In a robot's link arm, a 48 mm conduit lies in an open channel. Give it a cover against knocks and hot swarf from about 230 to 600 mm up the link.

Heights along the link are from the shoulder axis; depth is from the machined posts in the channel's floor. Four hexagon standoffs end 85 mm above those posts, with M6 threads 60 mm each side of the middle, at 250 and 295. There's nowhere to fix anything higher up. A conduit clamp, 98 mm wide and 80 mm high, stands on the middle line at 340. Past it the conduit rises and runs on to the forearm, so it shifts as the elbow bends: with the forearm about square to the link, its axis at 545 is 66 mm above the posts. The channel is at least 270 mm wide. The arm starts and stops hard all day, so the free end mustn't flap. Build rate is 1,200 a year.

All the fixings are at the lower end, so the cover is a cantilever: it reaches from 225 to 605, which is 310 mm past the last screws. Flat 2 mm sheet would flap. Folding both long sides down by 22 mm raises the section's second moment of area from about 107 to roughly 10,000 mm⁴, for very little weight.

At 160 mm wide it spans the standoffs and the 98 mm clamp, and leaves at least 55 mm to each channel wall. On standoffs of 85 mm it would clear the clamp by 5 mm, but not the conduit, which at 545 reaches 66 + 24 = 90 mm above the posts, 5 mm higher than the cover's underside. The link arm's designer is therefore asked to lengthen the four standoffs from 85 to 95 mm; that leaves 5 mm over the conduit in that pose, and 15 mm over the clamp. Folding the elbow slackens the conduit, which may then rise further. So before the standoffs are ordered, swing a built arm's elbow through its whole range without the cover, and measure how high the conduit's outside comes between 340 and 605: whatever it rises above 90 mm must be added to the 95. The program below draws only the cover, which is the same on standoffs of any length. 

Mild steel takes knocks and hot swarf. The blank has four 6.6 mm holes and 6 mm corners; it is laser-cut, folded twice on the brake at 2 mm inside radius, and painted.

CAD program (CadQuery, mm):

```python
"""Link cover, lying on one of its sides: y is the height along the link from the shoulder axis, x points out of the channel and starts at the sides' free edges, and the cover's middle is at z = -78."""

import cadquery as cq

CLEAR = {3: 3.4, 4: 4.5, 5: 5.5, 6: 6.6, 8: 9, 10: 11, 12: 13.5, 16: 17.5, 20: 22}
LINK_COVER = (160, 225, 605, 2, 22)  # over the conduit: width, from, to, thickness, depth of its sides
LINK_COVER_SCREWS = [(u, v) for u in (-60, 60) for v in (250, 295)]

width, start, end, t, depth = LINK_COVER
middle = t - width / 2

# Channel, bent with an inner radius of one thickness
inside = (
    cq.Workplane("XY")
    .box(depth - t, end - start, width - 2 * t, centered=False)
    .edges("|Y and >X")
    .fillet(t)
    .translate((0, start, 2 * t - width))
)
cover = (
    cq.Workplane("XY")
    .box(depth, end - start, width, centered=False)
    .edges("|Y and >X")
    .fillet(2 * t)
    .translate((0, start, t - width))
    .cut(inside)
)

# Rounded corners of the sides' free edges
cover = cover.edges("|Z and <X").fillet(6)

# Screw holes
screws = (
    cq.Workplane("YZ", origin=(0, 0, middle))
    .pushPoints([(z, y) for y, z in LINK_COVER_SCREWS])
    .circle(CLEAR[6] / 2)
    .extrude(depth + t)
)
result = cover.cut(screws)
```
